Job: a hand-turned shaft that lifts a bar of magnets by 15 mm, so that a welding carriage can be picked up. The bar rests on it from above and pulls down with 260 N.
Distances run along the shaft from the front bush's flange face:
- Bushes: 8 mm bore. The front one reaches 9.5 mm back from the datum, in a plate that ends at 11 mm; the rear flange faces it at 72 mm.
- Magnet bar: 24 mm wide where it is lifted, from 5.2 to 29.2 mm. Beside this, notches 6 mm wide and 28 mm long give room for the shaft.
- Below, a sheet lies 13 mm under the shaft's axis.
- Hand lever: 8 mm bore, 8 mm thick, from 139 to 147 mm, held by a 2.5 mm cross pin at its middle.
- An 8 mm post on the bar stops the lifting part 5 degrees past top and bottom, 8.65 mm from the axis.
Damp and iron dust; 200 a year.

A 15 mm lift means a throw of 7.5 mm. I make shaft, webs and pin in one piece of C45, turned from bar, with the pin cut off-centre between the webs. A built-up crank would need pressed joints in very little room.

The pin is 8 mm in diameter and 26 mm long, 1 mm more than the bar at each side. At 5 degrees past centre it lies 0.65 mm off the middle, so pin and post, 4 mm each in radius, just touch. The webs are 4 mm thick and 24 mm across. They enclose the pin, fit the bar's notches and clear the sheet by 1 mm.

The bushes are about 82 mm apart between centres, and 260 N near the front one bends the pin by 4.2 N m, or 83 MPa. C45 carries that easily. Behind the webs the shaft is 10 mm, which forms a shoulder for the rear bush with 0.2 mm of end play in all. From there it runs at 8 mm to the lever and its cross hole.

CAD program (CadQuery, mm):

```python
"""Magnet crank. z = 0 is its front web's face; the pin lies toward +x."""

import cadquery as cq

REAR = 83
TRACK_Y = -15
END_PLAY = 0.1
CHEEK_IN = 37
CHEEK_T = 10
YOKE_WAIST = (28, 24)
LIFT = 15
LIFT_PIN = 8
LIFT_WEB = 24
LIFT_WEB_T = 4
LIFT_JOURNAL = 8
LIFT_BODY = 10
LIFT_Y = TRACK_Y - CHEEK_IN + 1 + END_PLAY
LEVER_Y = REAR + 5
LEVER_T = 8
LEVER_PIN = 2.5
LEAD_IN = 0.4
RUN = 0.04


def turned(*outline):
    """Revolves (radius, z) corners about z."""
    return cq.Workplane("XZ").polyline(outline).close().revolve(360, (0, 0), (0, 1))


LIFT_THROW = (LIFT_WEB_T, LIFT_WEB_T + YOKE_WAIST[1] + 2)  # between the webs
LIFT_SHOULDER, LIFT_END = 2 * (TRACK_Y - LIFT_Y), LEVER_Y + LEVER_T - LIFT_Y

r, web, body, back = (LIFT_JOURNAL - RUN) / 2, LIFT_WEB / 2, LIFT_BODY / 2, LIFT_THROW[1] + LIFT_WEB_T
blank = turned(
    (0, -CHEEK_T), (r - LEAD_IN, -CHEEK_T), (r, LEAD_IN - CHEEK_T), (r, 0),
    (web, 0), (web, back), (body, back), (body, LIFT_SHOULDER), (r, LIFT_SHOULDER),
    (r, LIFT_END - LEAD_IN), (r - LEAD_IN, LIFT_END), (0, LIFT_END),
)

throw = (
    cq.Workplane("XY", origin=(0, 0, LIFT_THROW[0]))
    .circle(LIFT_WEB)
    .moveTo(LIFT / 2, 0)
    .circle(LIFT_PIN / 2)
    .extrude(LIFT_THROW[1] - LIFT_THROW[0])
)
lever_pin = (
    cq.Workplane("YZ", origin=(0, 0, LIFT_END - LEVER_T / 2))
    .circle(LEVER_PIN / 2)
    .extrude(LIFT_JOURNAL / 2, both=True)
)
crank = blank.cut(throw).cut(lever_pin)

result = crank
```
